Inside an oil-filled solenoid tube, a magnetic plunger is drawn 3 mm towards a fixed pole and shifts a valve spool through a pin; the opposite solenoid pushes it back 3 mm from rest. It slides in a 16.5 mm stainless bore and enters a 16.7 mm rim on the pole, and a 5.025 mm push pin, 55.1 mm long and pressed in, must reach 45.1 mm ahead of its front face. Behind it, an 11.5 mm pin head for working by hand rests 29 mm from that front face and comes forward to push with up to about 160 N, while a spring 9 mm across and 17 mm long stands between head and plunger; the oil is at -20 to +80 °C, the plunger must not pump against it, and 16,000 are needed a year.

The plunger must carry flux, slide freely and pass on a push from either source. It isn't welded, so free-cutting 11SMnPb30 serves: it is magnetic and turns quickly. Nickel plating gives the soft steel a harder skin to slide on.

At 16.4 mm it has 0.05 mm of clearance all round, a short path for the flux. It is 25 mm long, which leaves 4 mm to the hand pin's head at rest and 1 mm when it is pushed back.

The pin's hole is 10 mm deep, and its floor sets the pin's reach. A 9.5 mm bore from the back takes the spring, with a ring left round it for the head to push on. The 2 mm floor between the two holes sees 160 / (π x 5 x 2) = 5 N/mm² in shear.

A slot 3 mm wide and 2 mm deep runs the full length. It adds about 6 mm² for displaced oil, where the clearance alone gives 2.6 mm².

The part in FreeCAD (millimetres):

```python
"""Armature."""

import FreeCAD as App
import Part
from FreeCAD import Vector

STROKE = 3
FLANGE_T = 10
POLE_AT = 37
ARMATURE_D = 16.4
ARMATURE_L = 25
SPARE = 1
SLOT_W, SLOT_DEEP = 3, 2  # oil passage along the armature
PIN_D = 5
PIN_SEAT = 10
SHIM_T = 0.1
ARMATURE_AT = FLANGE_T + POLE_AT + STROKE + SHIM_T
OVERRIDE_AT = ARMATURE_AT + ARMATURE_L + STROKE + SPARE
RETURN, RETURN_BORE = dict(wire=0.9, outer=9, active_coils=9, free_length=30, fitted_length=17), 9.5
RETURN_AT = OVERRIDE_AT - RETURN["fitted_length"]


def turned(outline):
    """Revolves an outline of (diameter, z) about Z."""
    points = [(0, outline[0][1]), *((d / 2, z) for d, z in outline), (0, outline[-1][1])]
    points.append(points[0])
    half = Part.Face(Part.makePolygon([Vector(r, 0, z) for r, z in points]))
    return half.revolve(Vector(0, 0, 0), Vector(0, 0, 1), 360)


def rod(d, start, end):
    return Part.makeCylinder(d / 2, abs(end - start), Vector(0, 0, min(start, end)))


def block(x, y, z):
    """A box between pairs of coordinates."""
    return Part.makeBox(*(abs(b - a) for a, b in (x, y, z)), Vector(min(x), min(y), min(z)))


ARMATURE = [(ARMATURE_D - 0.4, 0), (ARMATURE_D, 0.2), (ARMATURE_D, ARMATURE_L - 0.3), (ARMATURE_D - 0.6, ARMATURE_L)]

part = turned(ARMATURE)
part = part.cut(rod(PIN_D, 0, PIN_SEAT))
part = part.cut(rod(RETURN_BORE, RETURN_AT - ARMATURE_AT, ARMATURE_L))
part = part.cut(block((-SLOT_W / 2, SLOT_W / 2), (ARMATURE_D / 2 - SLOT_DEEP, ARMATURE_D), (0, ARMATURE_L)))

result = part.removeSplitter()
Part.show(result)
```
